Two pumps, a flow meter and a sealed electronics case hang as one module from the front crossbeam of a spraying drone. Design what holds them.

Datum: the middle of the crossbeam's rear face, x sideways, z up along that face.

- Beam: 70 mm high, with M5 threads at x ±60, z ±22.
- Pumps at x ±88, z −246: motor in front, pump behind, clamped through your part by M4 screws at ±34 mm each way. The motor's pilot is 28 mm across. Each unit weighs under 1 kg. A driver box on each motor, 56 mm wide, rises to z −184 and stands 10 to 46 mm in front of the beam's rear face.
- Flow meter at z −165, behind, with M4 screws from the front at x ±30.
- Case at z −92, behind, with M4 screws at x ±71. Its gasket needs a flat face of 128 × 86 mm.
- A cable to each motor crosses from back to front.

Nothing may hang below z −310. The pumps turn at 8,000 rpm, the drone's rotors at 1,790 rpm in hover with a full tank and at up to 2,400. Leaks and wash water are normal. 1,000 a year.

Everything bolts to one plane, so a single sheet does it: 5052-H32, 4 mm thick, laser-cut and bent twice, with two ribs welded on. This alloy bends without cracking, is easily welded and resists wet fertiliser well; powder coating adds to that.

The sheet runs from z 32 down to z −292. It is 264 mm wide at the pumps and narrower at the beam.

A flat strip hanging this far would shake easily. Between the beam and the pumps, each side is therefore folded forward into a wing 32 mm deep, from z −66 to −180.

Wings alone aren't enough. The first 31 mm below the beam stay flat, 168 mm wide at the narrowest, and by themselves give about 2,000 N·m per radian. With roughly 0.07 kg·m² hanging from them, the module would swing at about 27 Hz. The rotors turn at 30 Hz with a full tank and slow through that as it empties. So two ribs of the same sheet stand behind, 18 mm high, at x ±80 to ±84 from z 25 to −150, welded along their outer sides to clear the case, in short runs to keep the sheet flat. They make the flat part over twenty times as stiff. The module as a whole gains less, as its load must cross 32 mm of flat sheet from the wings to the ribs; that is why the two overlap by 84 mm. Even without the wings, one newton at the pumps moves them by only 2.1 µm through the ribbed sheet and 3.3 µm through the plain sheet below it. The 0.07 kg·m² equal 1.8 kg there, which makes about 50 Hz. The sheet's give around its screws takes some of that away. A tap test on the first module must show that it swings above the rotors' 40 Hz.

The wings end at z −180, 4 mm above the motors' driver boxes. Both have their faces at x ±116, so longer wings would touch the boxes, with no gap for the bend's tolerance or the coating.

The pumps' holes are 28.2 mm, so the motor's pilot centres each unit. Above each pump a 14 mm hole, with a grommet, passes the cable. The case's gasket seals on the plain sheet, and its two M4 threads are tapped straight into the 4 mm. The piece is too large to tumble, so its edges are broken by hand before coating.

CAD program (CadQuery, mm):

```python
"""Pump carrier. Here y is the brief's z, up along the beam's rear face, and z points rearward from that face."""

import cadquery as cq

SIDES = (1, -1)
HANGER_BOLTS = [(x, z) for x in (-60, 60) for z in (-22, 22)]
LEAD_HOLE_D = 14
SHEET = 4
BEND_R = 4
DECK_HALF = 84
CASE_EAR = 71
PUMP_X = 88
PUMP_Z = -246
PUMP_BOLT = 34
METER_Z = -165
PAYLOAD_Z = -92
PUMP_PILOT = 28

PUMP_BOLTS = [(i * PUMP_BOLT, j * PUMP_BOLT) for i in SIDES for j in SIDES]
APRON_SIDE, APRON_WING, APRON_WING_Z = 120, 32, (-66, PUMP_Z + 66)  # a wing on each side is folded forward, and ends 4 above the motor's driver box
APRON_RIB_Z, APRON_RIB_H = (-150, 25), 18  # a rib on each side is welded on behind, flush with the sheet's edge at the beam
# corners (x, y, radius) of the right half
APRON_TOP = [(DECK_HALF, 32, 6), (DECK_HALF, -38, 10), (APRON_SIDE - 12, APRON_WING_Z[0] + 8, 4)]
APRON_FOOT = [
    (APRON_SIDE - 12, PUMP_Z + 44, 0),
    (PUMP_X + 44, PUMP_Z + 44, 3),
    (PUMP_X + 44, PUMP_Z - 46, 3),
    (PUMP_X - 44, PUMP_Z - 46, 3),
    (PUMP_X - 44, PUMP_Z + 40, 10),
]
APRON_LEADS = [(side * PUMP_X, PUMP_Z + 53) for side in SIDES]
APRON_HOLES = [
    (HANGER_BOLTS, 5.5),
    ([(side * 30, METER_Z) for side in SIDES], 4.5),
    (APRON_LEADS, LEAD_HOLE_D),
    ([(side * PUMP_X, PUMP_Z) for side in SIDES], PUMP_PILOT + 0.2),
    ([(side * PUMP_X + x, PUMP_Z + y) for side in SIDES for x, y in PUMP_BOLTS], 4.5),
    ([(side * CASE_EAR, PAYLOAD_Z) for side in SIDES], 4),  # tapped M4 right through
]


def make_pump_carrier():
    # flat sheet
    half = APRON_TOP + APRON_FOOT
    corners = half + [(-x, y, r) for x, y, r in reversed(half)]
    plate = cq.Workplane("XY").polyline([(x, y) for x, y, r in corners]).close().extrude(SHEET)
    for x, y, r in corners:
        if r:
            corner = cq.selectors.NearestToPointSelector((x, y, SHEET / 2))
            plate = plate.edges("|Z").edges(corner).fillet(r)

    # wings, folded forward
    inner, tip = APRON_SIDE - SHEET, SHEET - APRON_WING
    wings = (
        cq.Workplane("XZ", origin=(0, APRON_WING_Z[0], 0))
        .polyline([
            (inner, tip), (APRON_SIDE, tip), (APRON_SIDE, SHEET), (-APRON_SIDE, SHEET),
            (-APRON_SIDE, tip), (-inner, tip), (-inner, 0), (inner, 0),
        ])
        .close()
        .extrude(APRON_WING_Z[0] - APRON_WING_Z[1])
    )
    wings = wings.edges("|Y").edges(">>Z[-2]").fillet(BEND_R)
    wings = wings.edges("|Y").edges(">Z").fillet(BEND_R + SHEET)

    # ribs
    low, high = APRON_RIB_Z
    ribs = (
        cq.Workplane("XY", origin=(0, 0, SHEET))
        .pushPoints([(side * (DECK_HALF - SHEET / 2), (low + high) / 2) for side in SIDES])
        .rect(SHEET, high - low)
        .extrude(APRON_RIB_H)
    )
    plate = plate.union(wings).union(ribs)

    # holes
    for points, d in APRON_HOLES:
        plate = plate.cut(cq.Workplane("XY").pushPoints(points).circle(d / 2).extrude(SHEET))
    return plate


result = make_pump_carrier()
```
